Each rack drawer carries its type and serial number on top of its fixed housing, where it can be read before the unit goes into the rack. The text is two lines of 3 mm characters, up to 15 in a line at about 2 mm each. It goes on flat, powder-coated steel, in a strip from 3 to 20 mm behind the front edge. The next unit in the rack may sit only 0.8 mm above that surface and is slid in over it. The room is dry and indoors; 3,000 a year.

The gap above decides the thickness. At 0.2 mm, adhesive film leaves 0.6 mm for the next unit to slide past, where a riveted plate with its heads would foul.

I choose polyester (PET) film. Fifteen characters take 30 mm, so a length of 38 mm leaves 4 mm at each end. Two 3 mm lines with 2 mm between them take 8 mm, so 12.5 mm of height leaves a little over 2 mm above and below, and fits the 17 mm strip. The corners are rounded to 3 mm, as a square corner is the first to lift when something slides over it. A steel-rule die cuts the outline, a cheap tool that suits a few thousand a year.

The part in FreeCAD (millimetres):

```python
"""Label."""

import FreeCAD as App
import Part
from FreeCAD import Vector

LABEL_W = 38
LABEL_D = 12.5
LABEL_T = 0.2
LABEL_R = 3

label = Part.makeBox(LABEL_W, LABEL_D, LABEL_T, Vector(-LABEL_W / 2, -LABEL_D / 2, 0))
upright = [
    e for e in label.Edges
    if abs(e.Vertexes[0].Z - e.Vertexes[1].Z) > LABEL_T / 2
]
result = label.makeFillet(LABEL_R, upright)

Part.show(result)
```
